- Carries a rescue parachute above and a computer below, in a drone's nose.
- Datum: frame centre, x right, y forward; z from the shelf's underside.
- Stands on four M3 posts at (±58, 80) and (±34.4, 130.9).
- Parachute canister: 92 mm across, centred at (0, 94), M3 threads at (±27, 67) and (±27, 121). Firing pushes down with 400 N.
- Computer: hangs on M3 standoffs at (±43, 85) and (±43, 117).
- A nose cover is screwed on from the front, against a face at y = 148, with M3 screws at x ±35, z 19.5. They need threads here.
- Surrounding skin: stay within x ±68 at y = 80 and x ±55 at y = 148.
- Outdoors, but covered; 100 a year.

The nose cover wants an upright face and everything else a level one, so one bend makes the part. I choose 2 mm 5052, which folds over a 2 mm inside radius without cracking, cut by laser.

The shelf spans y = 44 to 148. It is 128 mm wide at the rear posts and narrows to 92 mm at the front, inside the skin. The flange rises to 26.5 mm, 7 mm past the cover's screws, and also stiffens the front edge.

Threads in 2 mm sheet would be short, so 4.2 mm holes take pressed-in nuts for the cover and standoffs for the computer. Pressed-in M3 standoffs need 6 mm to the nearest edge, or the edge can bulge and loosen their grip. So the slanting edges end at (±46, 126), which leaves the front two standoffs 6.6 mm. Ending at y = 122, the edges would leave them 5 mm, 1 mm too little. Posts and canister get 3.8 mm clearance holes. A 62 mm hole under the canister, inside its screw circle, saves 16 g. That hole also weakens the middle, so the 400 N firing kick has to be tested with the canister bolted on.

The part in CadQuery (millimetres):

```python
"""Shelf."""

import math
import cadquery as cq

CLINCH_HOLE = 4.2
SWEEP, FORK = 54.5, 56
LONG_ARM, SHORT_ARM = 54, 44
ARMS = {  # y, heading, socket
    "front right": (FORK, SWEEP, LONG_ARM),
    "middle right": (0, 0, SHORT_ARM),
    "rear right": (-FORK, -SWEEP, LONG_ARM),
    "rear left": (-FORK, SWEEP - 180, LONG_ARM),
    "middle left": (0, 180, SHORT_ARM),
    "front left": (FORK, 180 - SWEEP, LONG_ARM),
}
FRAME_GAP = 30
SOCKET_HOLES = [(x, y) for x in (5, 27) for y in (-15.5, 15.5)]
PLATE_T = 1.5
DECK = FRAME_GAP / 2 + PLATE_T  # top of the frame, where the posts stand; this, SHELF_TOP and the heights in NOSE_SCREWS count from the frame's mid-height
POST_SPACERS = [(58, 80), (-58, 80)]
HATCH_Y = 94
NOSE_BACK = 148
NOSE_SCREWS = [(35, 81), (-35, 81)]
POST_L, SHELF_T, SHELF_R, SHELF_TOP, SHELF_EYE = 45, 2, 2, 88, 62
SHELF_Z, SHELF_FRONT = DECK + POST_L, NOSE_BACK
SHELF_SIDE = [(30, 44), (64, 72), (64, 88), (46, 126)]  # the last corner keeps the slanting edge over 6 mm from the front standoff
CHUTE_HOLES = (54, 54)
COMPUTER_Y = 101
COMPUTER_HOLES = (86, 32)


def both_sides(side):
    """A whole outline from its right side, given from tail to nose."""
    return [*side, *[(-x, y) for x, y in reversed(side)]]


def corners(pitch, y=0):
    return [(i * pitch[0] / 2, y + j * pitch[1] / 2) for i in (-1, 1) for j in (-1, 1)]


def root(arm):
    y, heading, socket = ARMS[arm]
    return cq.Location((0, y, 0), (0, 0, 1), heading) * cq.Location((socket, 0, 0))


def plan(frame, x, y):
    return (frame * cq.Location((x, y, 0))).toTuple()[0][:2]


SOCKET_SCREWS = [plan(root(a), *h) for a in ARMS for h in SOCKET_HOLES]
POSTS = [*POST_SPACERS, *sorted(SOCKET_SCREWS, key=lambda p: -p[1])[:2]]


def shelf_plate(front):
    return (
        cq.Workplane("XY")
        .polyline(both_sides([*SHELF_SIDE, (SHELF_SIDE[-1][0], front)]))
        .close()
        .extrude(SHELF_T)
        .edges("|Z")
        .filter(lambda e: e.Center().y < front - 1)
        .fillet(5)
        .pushPoints([*POSTS, *corners(CHUTE_HOLES, HATCH_Y)])
        .circle(1.9)
        .cutBlind(SHELF_T)
        .pushPoints(corners(COMPUTER_HOLES, COMPUTER_Y))
        .circle(CLINCH_HOLE / 2)
        .cutBlind(SHELF_T)
        .pushPoints([(0, HATCH_Y)])
        .circle(SHELF_EYE / 2)
        .cutBlind(SHELF_T)
    )


bend, width = SHELF_R + SHELF_T, 2 * SHELF_SIDE[-1][0]
bend_y, flange_top = SHELF_FRONT - bend, SHELF_TOP - SHELF_Z
c = math.sqrt(0.5)

# the bend and the upright flange
flange = (
    cq.Workplane("YZ")
    .moveTo(bend_y, 0)
    .threePointArc((bend_y + bend * c, bend - bend * c), (SHELF_FRONT, bend))
    .lineTo(SHELF_FRONT, flange_top)
    .lineTo(SHELF_FRONT - SHELF_T, flange_top)
    .lineTo(SHELF_FRONT - SHELF_T, bend)
    .threePointArc((bend_y + SHELF_R * c, bend - SHELF_R * c), (bend_y, SHELF_T))
    .close()
    .extrude(width / 2, both=True)
)
nose_holes = (
    cq.Workplane("XZ", origin=(0, SHELF_FRONT, 0))
    .pushPoints([(x, z - SHELF_Z) for x, z in NOSE_SCREWS])
    .circle(CLINCH_HOLE / 2)
    .extrude(SHELF_T)
)

result = shelf_plate(bend_y).union(flange).cut(nose_holes)
```
